This part closes the cable end of a busbar tap-off box, a steel channel open to the front. Depths count from the cover's front face, heights from mid-height, "inward" from the end's outer face; mm.

- Channel: 430 high inside, back wall at depth 250. Its front lips, 2 thick with faces at depth 7.5, end at heights ±192.
- The cover's gasket needs a flat face at depth 7.5, from 7 to 17 inward.
- A cover hook, 2 x 16, enters 26 inward at height 150.
- M40 glands at depths 104 and 170, heights ±45 and ±111, each need 32 radius free; an M32 gland sits at depth 137, height -160.
- Their separate plate takes M6 screws at depths 60 and 214, heights -186, -76, 34 and 144.
- Four M6 clamp studs come through the back wall 18 inward, heights ±100 and ±170, and may carry 510 N.
- IP54; 1,000 a year.

One folded tray meets all these faces: 1.5 mm galvanised steel, laser cut, bent, welded into the channel and then powder coated.

Flanges 30 mm long lie against the channel's top, bottom and back. The back flange puts a second sheet under the clamp studs, which share the 510 N at about 130 N each.

The front lip is 35 mm wide, enough for the gasket and, inside it, a 4 x 17 slot for the hook. It ends 0.3 mm short of the channel's lips and lies flush with them, so the gasket crosses no step. The web runs on behind those lips, with a relief at each bend. The folds alone would miss IP54: holes up to 3 mm wide at the wall's four corners, and 1.5 mm wide at the two reliefs, lead into the box outside the gasket. Weld beads close these and the 0.3 mm gaps before coating, ground flush where the gasket lies; sealer closes the other seams and the stud holes.

One window, 130 x 328 with 6 mm corners, clears all the glands; its sides lie exactly 32 mm from the M40 axes. Single holes would put a steel ring round each phase. Eight 8.7 mm holes take clinched M6 standoffs for the gland plate.

CAD program (CadQuery, mm):

```python
"""Right wall."""

import cadquery as cq

PLAY = 0.3  # of running fits
EDGE = 0.3  # edge break on sheets that hands meet and that are too large for the tumbler
DEPTH = 252
SHEET = 1.5
BODY_T = 2
CHASSIS = 2
TOP = 217
WALL_Y, CEILING = DEPTH - BODY_T, TOP - BODY_T
LIP, END_LIP, END_FLANGE = 25, 35, 30
HOOK_IN = 26
HOOK_Z = 150
HOOK_H = 16
STANDOFF = 8  # threaded standoffs stop the squeeze of the gaskets, and earth the plates on bare seats
LIP_Y = SHEET + STANDOFF - BODY_T
FLANGE_Y = 135
GLAND_Y = 137
GLAND_Z = -21
GLAND_WINDOW = (328, 130)
GLAND_SCREWS = [(u, v) for u in (-165, -55, 55, 165) for v in (-77, 77)]
SADDLE_STUDS = [(18, z) for z in (-170, -100, 100, 170)]
CLEAR = {4: 4.5, 5: 5.5, 6: 6.6, 8: 9, 10: 11}
CLINCH = {5: 6.4, 6: 8.7}

BEND = 2 * SHEET  # outside radius; the inside radius is SHEET
lip_end, corner = TOP - LIP - 0.3, CEILING - BEND

# A tray that fits in the body; x = 0 is its outer face.
# The weld beads that close its corners, its bend reliefs and the gaps to the body's lips aren't drawn.
web = (
    cq.Workplane("XZ", origin=(0, WALL_Y - BEND, 0))
    .moveTo(-END_FLANGE, CEILING)
    .hLineTo(-BEND)
    .tangentArcPoint((BEND, -BEND))
    .vLineTo(-corner)
    .tangentArcPoint((-BEND, -BEND))
    .hLineTo(-END_FLANGE)
    .vLine(SHEET)
    .hLineTo(-BEND)
    .tangentArcPoint((SHEET, SHEET))
    .vLineTo(corner)
    .tangentArcPoint((-SHEET, SHEET))
    .hLineTo(-END_FLANGE)
    .close()
    .extrude(WALL_Y - BEND - LIP_Y - 2 * BODY_T)
)
rear_flange = (
    cq.Workplane("XY")
    .moveTo(0, FLANGE_Y)
    .vLineTo(WALL_Y - BEND)
    .tangentArcPoint((-BEND, BEND))
    .hLineTo(-END_FLANGE)
    .vLine(-SHEET)
    .hLineTo(-BEND)
    .tangentArcPoint((SHEET, -SHEET))
    .vLineTo(FLANGE_Y)
    .close()
    .extrude(corner, both=True)
)
sealing_lip = (
    cq.Workplane("XY")
    .moveTo(0, FLANGE_Y)
    .vLineTo(LIP_Y + BEND)
    .tangentArcPoint((-BEND, -BEND))
    .hLineTo(-END_LIP)
    .vLine(SHEET)
    .hLineTo(-BEND)
    .tangentArcPoint((SHEET, SHEET))
    .vLineTo(FLANGE_Y)
    .close()
    .extrude(lip_end, both=True)
)

# the web runs on under the body's lips, beyond two bend reliefs
web_y = LIP_Y + BODY_T + PLAY
tabs = (
    cq.Workplane("YZ")
    .pushPoints([(web_y + BODY_T / 2, s * (lip_end + corner) / 2) for s in (-1, 1)])
    .rect(BODY_T, corner - lip_end)
    .extrude(-SHEET)
)
reliefs = (
    cq.Workplane("YZ")
    .pushPoints([(web_y, s * (lip_end + SHEET / 2)) for s in (-1, 1)])
    .rect(2 * BODY_T, SHEET)
    .extrude(-SHEET)
)

# slot for the cover's hook
hook_slot = cq.Workplane("XY").box(CHASSIS + 2, SHEET, HOOK_H + 1).translate((-HOOK_IN, LIP_Y + SHEET / 2, HOOK_Z))

stud_holes = (
    cq.Workplane("XZ", origin=(0, WALL_Y, 0))
    .pushPoints([(-u, z) for u, z in SADDLE_STUDS])
    .circle(CLEAR[6] / 2)
    .extrude(SHEET)
)

gland_window = (
    cq.Workplane("YZ")
    .center(GLAND_Y, GLAND_Z)
    .rect(GLAND_WINDOW[1], GLAND_WINDOW[0])
    .extrude(-SHEET)
    .edges("|X")
    .fillet(6)
)
gland_holes = (
    cq.Workplane("YZ")
    .pushPoints([(GLAND_Y + v, GLAND_Z + u) for u, v in GLAND_SCREWS])
    .circle(CLINCH[6] / 2)
    .extrude(-SHEET)
)

wall = (
    web.union(rear_flange)
    .union(sealing_lip)
    .union(tabs)
    .cut(reliefs)
    .cut(hook_slot)
    .cut(stud_holes)
    .cut(gland_window)
    .cut(gland_holes)
)


def is_rim(e):
    """Long edges of the flanges and the lip, clear of the bends, and those of the gland window."""
    c = e.Center()
    in_window = abs(c.y - GLAND_Y) < GLAND_WINDOW[1] / 2 + 1 and abs(c.z - GLAND_Z) < GLAND_WINDOW[0] / 2 + 1
    return e.Length() > END_FLANGE and (c.x < -BEND - 1 or in_window)


# outline and window broken by EDGE; round holes and shorter edges stay square
result = wall.edges().filter(is_rim).chamfer(EDGE)
```
